This panel closes the right side of a driverless truck's cabinet and carries its charging contacts. x is forward, z up from the floor, in mm.

- Three posts with M6 threads at x 190, z 299, 704 and 1,212.
- The front cover's edge runs from (226, 1,234) to (252, 274), and on top rearward from (226, 1,234) to (120, 1,256). Leave a seam of about 2.
- To the rear it may reach x 30, and down to z 272, where the skirt begins.
- Contact block, outside: 144 × 100, centred at (148, 534), two M5 screws at x 98 and 198.
- Behind it, two insulating pads of 92 × 28, centred at x 171, z 506.5 and 561.5, must touch the block through the panel. They carry live studs.
- Two docking sensors, inside: M3 screws 22 apart, centred at (112, 408) and (181, 408). Each looks out 22 above its screws through an eye of 13 × 9.
- Removed for service. 300 a year.

A flat sheet does it: 3 mm mild steel, laser-cut, with no bends. It is stiff enough between three posts in line, and a dented one is cheap to replace.

The front edge slants with the cover's, from (250, 274) to (224, 1,232), and the short top edge follows the cover rearward. The panel ends at x 35.

The live studs decide the middle. Two windows of 94 × 30 mm let the insulating pads through with 1 mm all round, so no stud passes near bare steel. A strip of 25 mm stays between the windows. It carries the forward M5 screw of the contact block, and the block covers both windows from outside.

Each sensor gets two 3.4 mm holes and a window of 26 × 12 mm, wider than its eye so that the sheet's edge doesn't cut the beam. The three main holes are 9 mm for M6, which lets the panel shift by 1.5 mm each way. The usual 6.6 mm would give only 0.3 mm. That is too little to even out the seam, or to suit three posts welded on over a length of 913 mm, which can easily stand 1 mm out. A screw head alone would hardly cover a 9 mm hole, so M6 washers of 18 mm go under the heads.

The part in build123d (millimetres):

```python
"""Right panel."""

import math
from build123d import *

SHEET = 3
PANEL_REAR = 35
PANEL_EDGE = [(120, 1254), (224, 1232), (250, 274)]
PANEL_SCREWS = [(190, z) for z in (299, 704, 1212)]
PANEL_HOLE = 9  # lets the panel shift by 1.5 mm each way on its M6 screws, which take 18 mm washers
CONTACT = (148, 534)
CONTACT_BLOCK = (144, 100, 8)
CONTACT_PITCH = 55
CONTACT_SCREWS = (-50, 50)
SLEEVE_L, SLEEVE_PROUD = 16, 0.3  # block and pad are faced, so that bar and lug always meet the brass sleeve
TERMINAL_PAD, PAD_X = (92, 28, SLEEVE_L - SLEEVE_PROUD - CONTACT_BLOCK[2]), 23  # it stands through a window in the panel and holds a lug 5 mm off the steel
DOCK_SENSORS, SENSOR_PITCH, SENSOR_EYE = [(112, 408), (181, 408)], 22, 22
CLEAR = {3: 3.4, 4: 4.5, 5: 5.5, 6: 6.6, 8: 9, 10: 11, 12: 13.5, 16: 17.5}
FORE = (1, 0, 0)
LEFT = (0, 1, 0)
UP = (0, 0, 1)
SIDES = (-1, 1)  # lower and upper window, rear and front sensor screw
CUT = Mode.SUBTRACT


def across(axis, at):
    """The plane square to an axis. Its sketch reads (y, z) for X, (x, z) for Y and (x, y) for Z."""
    return {"X": Plane.YZ.offset(at), "Y": Plane.XZ.offset(-at), "Z": Plane.XY.offset(at)}[axis]


def corner_arcs(points):
    """The way round corners (u, v) or (u, v, radius): one point for a sharp corner, three for a round one."""
    way = []
    for before, corner, after in zip([points[-1], *points], points, [*points[1:], points[0]]):
        p, r = Vector(*corner[:2]), corner[2] if len(corner) > 2 else 0
        if not r:
            way.append([p])
            continue
        a, b = (Vector(*before[:2]) - p).normalized(), (Vector(*after[:2]) - p).normalized()
        half = math.acos(a.dot(b)) / 2
        way.append([p + a * (r / math.tan(half)), p + (a + b).normalized() * (r / math.sin(half) - r), p + b * (r / math.tan(half))])
    return way


def outline(points, plane=Plane.XY):
    way = corner_arcs(points)
    with BuildSketch(plane) as sketch:
        with BuildLine():
            for here, ahead in zip(way, [*way[1:], way[0]]):
                if len(here) == 3:
                    ThreePointArc(*here)
                if (here[-1] - ahead[0]).length > 1e-6:
                    Line(here[-1], ahead[0])
        make_face()
    return sketch.sketch


def rectangle(u0, u1, v0, v1, r=0):
    return [(u0, v0, r), (u1, v0, r), (u1, v1, r), (u0, v1, r)]


def centred(u, v, w, h, r=0):
    return rectangle(u - w / 2, u + w / 2, v - h / 2, v + h / 2, r)


def plate(axis, a, b, points, mode=Mode.ADD):
    """An outline extruded from a to b along an axis."""
    extrude(outline(points, across(axis, min(a, b))), abs(b - a), dir={"X": FORE, "Y": LEFT, "Z": UP}[axis], mode=mode)


def rods(axis, a, b, d, spots=((0, 0),), mode=Mode.ADD):
    with BuildSketch(across(axis, min(a, b))) as sketch:
        with Locations(*spots):
            Circle(d / 2)
    extrude(sketch.sketch, abs(b - a), dir={"X": FORE, "Y": LEFT, "Z": UP}[axis], mode=mode)


def holes(axis, a, b, d, spots=((0, 0),)):
    rods(axis, a, b, d, spots, CUT)


def side_panel():
    wing, notch, foot = PANEL_EDGE
    plate("Y", 0, SHEET, [(PANEL_REAR, foot[1]), foot, (*notch, 10), wing, (PANEL_REAR, wing[1], 8)])
    holes("Y", 0, SHEET, PANEL_HOLE, PANEL_SCREWS)


x, z = CONTACT
with BuildPart() as panel:
    side_panel()
    holes("Y", 0, SHEET, CLEAR[5], [(x + u, z) for u in CONTACT_SCREWS])
    for s in SIDES:
        plate("Y", 0, SHEET, centred(x + PAD_X, z + s * CONTACT_PITCH / 2, TERMINAL_PAD[0] + 2, TERMINAL_PAD[1] + 2, 5), CUT)
    holes("Y", 0, SHEET, CLEAR[3], [(u + s * SENSOR_PITCH / 2, v) for u, v in DOCK_SENSORS for s in SIDES])
    for u, v in DOCK_SENSORS:
        plate("Y", 0, SHEET, centred(u, v + SENSOR_EYE, 26, 12, 3), CUT)

result = panel.part
```
